Dust from the footwell must not reach the piston of a clutch master cylinder. The cover for it spans from a fixed plastic neck to the moving pushrod.

Zero is the start of a groove round the neck: 23.6 mm in diameter, 2.6 mm wide. Beyond it, from 2.8 to 4.8 mm, is a smooth land of 24.6 mm, and the neck ends at 6.5 mm. The rod is 7.5 mm thick. Its groove, 6.3 mm in diameter and 2.6 mm wide, starts at 47.9 mm at rest. It comes 30 mm closer at each stroke and tilts up to 3.5 degrees. The bulkhead's hole leaves 40 mm of diameter.

The cover should hardly resist the pedal, and air must get in and out. The rod's ball end, 10.5 mm, passes through the cover at assembly. -40 to 120 °C, a million strokes, 300,000 a year.

The length has to shrink from 50.5 to 20.5 mm, so the boot is a bellows with four folds at 11.5 mm pitch. Its wall is about 1 mm, thin enough to fold with little force, and the crests and valleys are rounded so that they don't crack. At about 28 mm across it stays well inside the hole.

EPDM remains flexible in the cold and stretches over the rod's ball. The boot is injected round a mandrel and blown off it, so the folds need no split core.

Each end holds by a bead in its groove, moulded smaller than its seat: by 1 mm in diameter on the neck and 0.6 mm on the rod. Next to the neck's bead a cuff, also 1 mm tight, seals on the smooth land. A 1.3 mm hole in the end cone lets the boot breathe.

CAD program (CadQuery, mm):

```python
"""Boot. The start of the neck's groove, zero in the brief, lies at z = 42 here; +z points to the rod's groove."""

import cadquery as cq

NECK_D = 24.6
NECK_GROOVE_D = 23.6
BOOT_D, VALLEY_D, CUFF_D, CUFF_Z, CUFF_END = 28, 19, 26, 42, 47.2
FOLDS, FOLD_Z, FOLD_PITCH, FOLD_R = 4, 49, 11.5, 1.6
BOOT_END, BOOT_NOSE_D, VENT_D, VENT_R = 92.5, 9.5, 1.3, 9
BOOT_WALL, BEAD_L, CUFF_STRETCH, NOSE_STRETCH = 1, 2.6, 0.5, 0.3
CUFF_SEAT_Z = CUFF_Z + BEAD_L + 0.2  # beyond its bead the cuff seals on a seamless land of the neck
ROD_GROOVE_D = 6.3


def section(*points):
    """Half section through the axis, from (radius, z) or (radius, z, corner radius)."""
    outline = [p[:2] for p in points]
    sketch = cq.Sketch().polygon(outline + outline[:1])
    for r, z, corner in [p for p in points if len(p) == 3]:
        sketch = sketch.reset().vertices(cq.selectors.NearestToPointSelector((r, z, 0))).fillet(corner)
    return cq.Workplane("XZ").placeSketch(sketch.reset())


def boot_skin(inset):
    """The folds, from the cuff to the last crest; inset 0 is the outside, the wall the inside."""
    lean = (BOOT_D - VALLEY_D + 2) / FOLD_PITCH
    step = inset * (1 + lean ** 2) ** 0.5
    points = [(CUFF_D / 2 - step, CUFF_END, 0.6 + inset)]
    for k in range(FOLDS):
        z = FOLD_Z + k * FOLD_PITCH
        points += [(BOOT_D / 2 + 0.5 - step, z, FOLD_R - inset), (VALLEY_D / 2 - 0.5 - step, z + FOLD_PITCH / 2, FOLD_R - BOOT_WALL + inset)]
    return points[:-1]


def boot_room():
    """Inside of the boot: a bead for the neck's groove, the folds, a bead for the rod's groove."""
    bead, neck, rod = NECK_GROOVE_D / 2 - CUFF_STRETCH, NECK_D / 2 - CUFF_STRETCH, ROD_GROOVE_D / 2 - NOSE_STRETCH
    return section((0, CUFF_Z), (bead, CUFF_Z), (bead, CUFF_Z + BEAD_L), (neck, CUFF_SEAT_Z),
                   *boot_skin(BOOT_WALL), (BOOT_NOSE_D / 2 + 1, BOOT_END - BEAD_L), (rod, BOOT_END - BEAD_L), (rod, BOOT_END), (0, BOOT_END))


def boot_outside():
    return section((0, CUFF_Z), (CUFF_D / 2, CUFF_Z, 0.5), *boot_skin(0), (BOOT_NOSE_D / 2, BOOT_END, 0.8), (0, BOOT_END))


vent = cq.Workplane("XY", origin=(VENT_R, 0, BOOT_END)).circle(VENT_D / 2).extrude(-FOLD_PITCH * 0.7)

boot = (
    boot_outside().revolve(360, (0, 0, 0), (0, 1, 0))
    .cut(boot_room().revolve(360, (0, 0, 0), (0, 1, 0)))
    .cut(vent)
)

result = boot
```
